Each drive wheel of an indoor robot sits on a gearmotor's shaft. Design the piece between them; 300 are needed a year. Distances run outward from the shaft's shoulder.

- Shaft: 12 mm, 26 mm long, with a 4 x 4 x 22 parallel key that stands 1.5 mm proud, and an M5 thread in its end for a screw with a 20 mm washer.
- Wheel: a disc 6 mm thick with a 28 mm bore and four 5.5 mm holes on a 46 mm circle. Its tyre reaches 15 mm inboard of the disc's inner face.
- The motor's bracket ends 3 mm inboard of the shoulder. Keep at least 5 mm between it and the tyre.
- Torque: 16 N m peak, in both directions.
- The wheel must run true and come off without disturbing the motor.

Everything here is concentric, so I turn it from 6061-T6 and cut the bore, the wheel's pilot and the wheel's face in one chucking. That is what makes the wheel run true.

The flange is 62 mm across and 8 mm thick, and its outer face lies 19 mm from the shoulder. This puts the tyre 19 - 15 + 3 = 7 mm clear of the bracket. Four M5 threads in the flange take the wheel's screws from outside, so the wheel comes off alone. A pilot of 27.9 mm stands 8 mm beyond the face and centres the disc.

The hub is 27 mm long on a 26 mm shaft, so the end washer clamps the hub against the shoulder and not the shaft's end. The keyway is broached right through. At 16 N m the key pushes with 16/0.006 = 2,670 N on 1.5 x 18 mm, about 99 MPa, well under the alloy's yield. Anodising finishes it.

CAD program (build123d, mm):

```python
"""Wheel hub."""

import math
from build123d import *

SHAFT_D = 12
KEY = 4
HUB_D = 28
HUB_LONG = 27
HUB_FLANGE_D = 62
HUB_FLANGE = (11, 19)
HUB_PCD = 46
UP = (Align.CENTER, Align.CENTER, Align.MIN)


def sind(angle):
    return math.sin(math.radians(angle))


def grid(across, along):
    return [(x * across / 2, y * along / 2) for x in (-1, 1) for y in (-1, 1)]


def bolt_circle(diameter):
    return grid(diameter * sind(45), diameter * sind(45))


with BuildPart() as hub:
    Cylinder((HUB_D - 0.1) / 2, HUB_LONG, align=UP)
    with Locations((0, 0, HUB_FLANGE[0])):
        Cylinder(HUB_FLANGE_D / 2, HUB_FLANGE[1] - HUB_FLANGE[0], align=UP)
    Hole(SHAFT_D / 2)
    ends = hub.edges().filter_by(GeomType.CIRCLE).group_by(Axis.Z)
    chamfer(ends[0] + ends[-1], 0.5)
    with Locations((SHAFT_D / 2, 0)):  # keyway to DIN 6885
        Box(2 * 1.8, KEY, HUB_LONG, align=UP, mode=Mode.SUBTRACT)
    with Locations(*bolt_circle(HUB_PCD)):
        Hole(5 / 2)

result = hub.part
```
